Body of a slotted rodless air cylinder. A web joins the piston inside to a carriage on top. 3,000 a year; no honing or grinding. Heights z are from the underside, y from the middle, in mm.

- Length 484, between two caps 58 wide.
- Piston heads: flat ovals 37.7 x 24.3 at z 24.5, needing 0.15 play a side; 805 mm² of bore.
- Cap screws: M6 at (±14, 39.8) and (0, 7.2), reaching 13.5 in.
- Far-end air: two ducts at (±15.8, 7), inside rings 13.6 x 7.6.
- Inner band: flush with the bore's roof, 12.2 wide, 8 at 1 up, 6 at 2.2; its lips hook out to 6.9 across at 3.85 up.
- Band anchors: wings 8.9 wide, z 41.3 to 42.4.
- Web with guide strips: 6.7 wide, from z 41.5 up.
- Carriage bears at z 45, y 11.7 to 18.3.
- Outer band: 16 x 0.15, held by magnetic strips 2 x 1.5.
- Round 4 mm switches in both shoulders.
- Foot clamps: grip a groove along each side, 2.7 deep, its floor from z 4.4 to 8.6.
- 8 bar, peaks of 26.

Nearly everything asked for runs the full length, so one extrusion die in 6063-T6 can form it. The bore is a flat oval of 38 x 24.6 mm: 13.4 x 24.6 + π x 12.3² = 805 mm². Its roof is flat for 13.4 mm, wider than the band's 12 mm seat, so the band can close it flush.

Above the seat come a 6 mm throat, ledges for the band's lips, and a 9.2 mm gallery for the anchors' wings. The die leaves a 2.2 mm bridge over the gallery, which holds the seat to size. It is then milled out 7 mm wide, leaving the guide strips 0.15 mm a side.

The screw ports are extruded at 5 mm, ready to tap M6, 17 mm deep. A hollow in each side wall evens the metal and saves about 0.16 kg in all. The bore's mouths are flared at 30° so that seals enter without being cut. Hard anodising gives the bearings a surface that lasts.

The model, in FreeCAD:

```python
"""Barrel."""

import math
import FreeCAD as App
import Part
from FreeCAD import Vector

STROKE = 300
LENGTH = 240 + STROKE
WIDTH = 58
EDGE = 0.3
AXIS_Z = 24.5
BORE_W, BORE_H = 38, 24.6
BORE_R = BORE_H / 2
OVAL_FLAT = BORE_W - BORE_H  # every oval of piston and cap has these straight sides
SEAT_Z = AXIS_Z + BORE_R
MOUTH_L, MOUTH_ANGLE = 1, 30  # lead-in for the seals
SEAT_W, KNEE_W, KNEE_H, KNEE_R = 12, 8, 1, 2
THROAT_W, THROAT_FROM, THROAT_TO, LEDGE = 6, 2.2, 3.6, 0.6
GALLERY_W, GALLERY_TO, SLOT_W = 9.2, 5.7, 7
OUTER_BAND_W = 16
CAP_L = 28
CAP_FOOT_Z = 0.3
CAP_SCREWS = [(-14, 39.8), (14, 39.8), (0, 7.2)]
BARREL_L = LENGTH - 2 * CAP_L
BARREL_SIDE, BARREL_TOP_Z = WIDTH / 2 - 0.3, 45
BAND_BED_Z = BARREL_TOP_Z - 0.3
BARREL_THREAD = 17
DUCT_Y, DUCT_Z, DUCT_W, DUCT_H = 15.8, 7, 13, 7
HOLLOW_Y, HOLLOW_Z, HOLLOW_W, HOLLOW_H = 23.8, 22.5, 4, 16  # evens the side walls
MAGNET_STRIP_Y, MAGNET_STRIP_W, MAGNET_STRIP_T, MAGNET_STRIP_PLAY = 6.6, 2, 1.5, 0.2
SWITCH_AT = (22.55, 39.1)
SWITCH_SEAT_D = 4.3
SWITCH_GROOVE = [(23.4, 35.4, 0.6), (21.6, 38, 0), (23, 41.2, 0)]  # the round seat is cut out of these
BARREL_CORNERS = [
    (22, CAP_FOOT_Z, 0), (22.6, 0, 0), (BARREL_SIDE, 0, 0.6),
    (BARREL_SIDE, 3.8, 0.6), (26, 4.4, 0.8), (26, 8.6, 1), (BARREL_SIDE, 10.9, 1),  # groove for the foot clamps
    (BARREL_SIDE, 28, 4), (27.5, 35, 8), (25.2, 39.7, 0.3), (23.4, 39, 0), (25, 36.7, 0.4),
    *SWITCH_GROOVE, (19.2, BARREL_TOP_Z, 1.5),
    (OUTER_BAND_W / 2 + 0.5, BARREL_TOP_Z, 0), (OUTER_BAND_W / 2 + 0.5, BAND_BED_Z, 0)]  # bed of the outer band
SEAT_CORNERS = [(width / 2, SEAT_Z + height, radius) for width, height, radius in (
    (SEAT_W, 0, 0), (KNEE_W, KNEE_H, KNEE_R), (THROAT_W, THROAT_FROM, 0.5), (THROAT_W, THROAT_TO, 0.5),
    (THROAT_W + 2 * LEDGE, THROAT_TO + LEDGE, 0.4), (GALLERY_W, THROAT_TO + LEDGE, 0.4), (GALLERY_W, GALLERY_TO, 0.4))]


def outline(corners):
    """A closed face in the YZ plane through corners (u, v, radius)."""
    points = [Vector(0, u, v) for u, v, _ in corners]
    starts, ends, arcs = [], [], []
    for i, (_, _, radius) in enumerate(corners):
        corner = points[i]
        start = end = corner
        arc = None
        if radius:
            back = (points[i - 1] - corner).normalize()
            ahead = (points[(i + 1) % len(points)] - corner).normalize()
            half = back.getAngle(ahead) / 2
            start = corner + back * (radius / math.tan(half))
            end = corner + ahead * (radius / math.tan(half))
            middle = corner + (back + ahead).normalize() * (radius / math.sin(half) - radius)
            arc = Part.Arc(start, middle, end).toShape()
        starts.append(start)
        ends.append(end)
        arcs.append(arc)
    edges = []
    for i, arc in enumerate(arcs):
        if arc:
            edges.append(arc)
        edges.append(Part.LineSegment(ends[i], starts[(i + 1) % len(starts)]).toShape())
    return Part.Face(Part.Wire(edges))


def symmetric(half):
    """The corners of a half section, followed by their mirror images."""
    return [*half, *[(-u, v, radius) for u, v, radius in reversed(half)]]


def oval(y, z, flat, radius, along=Vector(0, 1, 0)):
    """A flat oval in the YZ plane, its straight sides along the given direction."""
    a = Vector(0, y, z) - along * (flat / 2)
    b = Vector(0, y, z) + along * (flat / 2)
    side = Vector(1, 0, 0).cross(along) * radius
    return Part.Face(Part.Wire([
        Part.LineSegment(a - side, b - side).toShape(),
        Part.Arc(b - side, b + along * radius, b + side).toShape(),
        Part.LineSegment(b + side, a + side).toShape(),
        Part.Arc(a + side, a - along * radius, a - side).toShape()]))


def full_length(section):
    """A section in the YZ plane, extruded over the length of the barrel."""
    return section.translated(Vector(-BARREL_L / 2, 0, 0)).extrude(Vector(BARREL_L, 0, 0))


def round_oval(section, flat=OVAL_FLAT):
    """A section (x, radius) carried round a flat oval about the x axis."""
    points = [Vector(x, -flat / 2, radius) for x, radius in section]
    start = Part.Face(Part.makePolygon(points + points[:1]))
    straight = start.extrude(Vector(0, flat, 0))
    bend = start.revolve(Vector(0, -flat / 2, 0), Vector(1, 0, 0), 180)
    others = [s.rotated(Vector(0, 0, 0), Vector(1, 0, 0), 180) for s in (straight, bend)]
    return straight.multiFuse([bend, *others]).removeSplitter()


def tapped(origin, out, d, thread, sink=0.3):
    """A tapped hole with its countersink; out points out of the work."""
    hole = Part.makeCylinder(d / 2, thread - sink, origin - out * sink, -out)
    return hole.fuse(Part.makeCone(d / 2 + sink, d / 2, sink, origin, -out))


def with_switch_seats(corners, d):
    """A profile with the round seat of a switch in each shoulder."""
    body = full_length(outline(symmetric(corners)))
    centres = []
    for side in (-1, 1):
        centre = Vector(0, side * SWITCH_AT[0], SWITCH_AT[1])
        seat = Part.makeCylinder(d / 2, BARREL_L, centre - Vector(BARREL_L / 2, 0, 0), Vector(1, 0, 0))
        seat.rotate(centre, Vector(1, 0, 0), -side * 45)  # keeps the seam in the open mouth of the seat
        body = body.cut(seat)
        centres.append(centre)
    body = body.removeSplitter()
    edges = [e for e in body.Edges
             if any(abs((e.CenterOfMass - centre).Length - d / 2) < 1e-4 for centre in centres)]
    return body.makeFillet(0.3, edges)


def barrel_profile():
    """The barrel as it is extruded: a bridge over the gallery holds the band's seat to size."""
    body = with_switch_seats(BARREL_CORNERS, SWITCH_SEAT_D)
    body = body.cut(full_length(outline(symmetric(SEAT_CORNERS))))
    body = body.cut(full_length(oval(0, AXIS_Z, OVAL_FLAT, BORE_R)))
    for side in (-1, 1):
        body = body.cut(full_length(oval(side * DUCT_Y, DUCT_Z, DUCT_W - DUCT_H, DUCT_H / 2)))
        body = body.cut(full_length(
            oval(side * HOLLOW_Y, HOLLOW_Z, HOLLOW_H - HOLLOW_W, HOLLOW_W / 2, Vector(0, 0, 1))))
        strip_w = MAGNET_STRIP_W + 2 * MAGNET_STRIP_PLAY
        strip_t = MAGNET_STRIP_T + MAGNET_STRIP_PLAY
        body = body.cut(Part.makeBox(
            BARREL_L, strip_w, 2 * strip_t,
            Vector(-BARREL_L / 2, side * MAGNET_STRIP_Y - strip_w / 2, BAND_BED_Z - strip_t)))
    for y, z in CAP_SCREWS:
        # screw ports at the core size of M6
        body = body.cut(Part.makeCylinder(5 / 2, BARREL_L, Vector(-BARREL_L / 2, y, z), Vector(1, 0, 0)))
    return body


face, flare = BARREL_L / 2, MOUTH_L * math.tan(math.radians(MOUTH_ANGLE))
mouth = round_oval([(face - 2 * MOUTH_L, 0), (face - 2 * MOUTH_L, BORE_R - flare), (face, BORE_R + flare), (face, 0)])
mouth.translate(Vector(0, 0, AXIS_Z))
slot = [(SLOT_W / 2, SEAT_Z + GALLERY_TO, 0), (SLOT_W / 2, BAND_BED_Z - EDGE, 0), (SLOT_W / 2 + EDGE, BAND_BED_Z, 0)]

barrel = barrel_profile()
barrel = barrel.cut(full_length(outline(symmetric(slot))))
for angle in (0, 180):
    barrel = barrel.cut(mouth.rotated(Vector(0, 0, 0), Vector(0, 0, 1), angle))
for end in (-1, 1):
    for y, z in CAP_SCREWS:
        barrel = barrel.cut(tapped(Vector(end * face, y, z), Vector(end, 0, 0), 6, BARREL_THREAD))

result = barrel.removeSplitter()
Part.show(result)
```
